Between a robot joint's motor and its reducer sits an intermediate gear that bridges the distance. Design that gear.

- It runs on a double-row ball bearing, 20 x 42 x 16 mm, whose outer ring turns with it.
- It drives a gear of 64 teeth, module 2, 20° pressure angle, 16 mm wide, at a centre distance of 120 mm.
- A hardened pinion of 17 teeth, 18 mm wide, drives it at 73 mm.
- The axle is 24 mm thick right up to one face of the bearing.
- Peak tooth force is 670 N at each mesh, in both directions; speed is up to 1,300 rpm, in oil.
- Each mesh is set to 0.02 mm of play at assembly.
- It is carried into a closed housing on a fork, which needs something to hold it by.
- Each robot has two: 2,400 a year.

The centre distances settle the teeth: 120 − 64 = 56 mm pitch radius, so 56 teeth of module 2, and 56 + 17 = 73 agrees. The width follows the 16 mm mate. Tooth bending is then small: 670 / (16 × 2 × 0.42) = 50 MPa.

The flanks run against a hardened pinion and are loaded on both sides, so the gear is 16MnCr5, turned, hobbed and case-hardened. The flanks and the bearing seat are ground afterwards, since hardening moves both: a few hundredths on the flanks would use up the 0.02 mm of play.

The seat is 41.98 mm, a light press on the 42 mm ring, and as long as the bearing. At one end a 3 mm collar with a 36 mm bore gives the ring a shoulder and still clears the 24 mm axle. Six 12 mm holes on an 82 mm circle take the fork. They leave 6.5 mm of rim under the tooth roots.

The part in CadQuery (millimetres):

```python
"""Idler."""

import math
import cadquery as cq


class Gear:
    def __init__(self, module, teeth, shift=0):
        self.module = module
        self.teeth = teeth
        self.shift = shift

    @property
    def pitch(self):
        return self.module * self.teeth / 2

    @property
    def tip(self):
        return self.pitch + self.module * (1 + self.shift)


def polar(radius, angle):
    return radius * math.cos(math.radians(angle)), radius * math.sin(math.radians(angle))


IDLER = Gear(2, 56)
BACKLASH = 0.01  # off each tooth
GEAR_WIDTH = 16
TIGHT = 0.02


def half_tooth(gear, radius):
    """Half the angle that an involute tooth takes up at a radius."""
    pressure = math.radians(20)
    base = gear.pitch * math.cos(pressure)
    here = math.acos(min(base / radius, 1))
    thick = gear.module * (math.pi / 2 + 2 * gear.shift * math.tan(pressure)) - BACKLASH
    return math.degrees(thick / (2 * gear.pitch) + math.tan(pressure) - pressure - math.tan(here) + here)


def tooth_gaps(gear, z0, z1):
    """The gaps of a spur gear, to be cut into its blank; the first tooth points along X."""
    root = gear.tip - 2.25 * gear.module
    radii = [root, (root + gear.tip) / 2, gear.tip + 0.1]
    step, foot = 360 / gear.teeth, half_tooth(gear, root)
    gaps = cq.Workplane("XY", origin=(0, 0, z0)).circle(gear.tip + 1).moveTo(*polar(root, -foot))
    for k in range(gear.teeth):
        rise, fall = ([polar(r, k * step + side * half_tooth(gear, r)) for r in radii] for side in (-1, 1))
        gaps = (
            gaps.threePointArc(rise[1], rise[2])
            .lineTo(*fall[2])
            .threePointArc(fall[1], fall[0])
            .threePointArc(polar(root, (k + 0.5) * step), polar(root, (k + 1) * step - foot))
        )
    return gaps.close().extrude(z1 - z0)


hub, rim = 52 / 2, IDLER.tip
bore, seat = 36 / 2, (42 - TIGHT) / 2
chamfer = 0.5

blank = (
    cq.Workplane("XZ")
    .polyline([
        # outside
        (hub - chamfer, -3),
        (hub, -3 + chamfer),
        (hub, 0),
        (rim - chamfer, 0),
        (rim, chamfer),
        (rim, GEAR_WIDTH - chamfer),
        (rim - chamfer, GEAR_WIDTH),
        # inside
        (seat + chamfer, GEAR_WIDTH),
        (seat, GEAR_WIDTH - chamfer),
        (seat, 0),
        (bore + chamfer, 0),
        (bore, -chamfer),
        (bore, -3 + chamfer),
        (bore + chamfer, -3),
    ])
    .close()
    .revolve(360, (0, 0, 0), (0, 1, 0))
)

grip_holes = cq.Workplane("XY").polarArray(82 / 2, 0, 360, 6).circle(12 / 2).extrude(GEAR_WIDTH)

result = blank.cut(grip_holes).cut(tooth_gaps(IDLER, 0, GEAR_WIDTH))
```
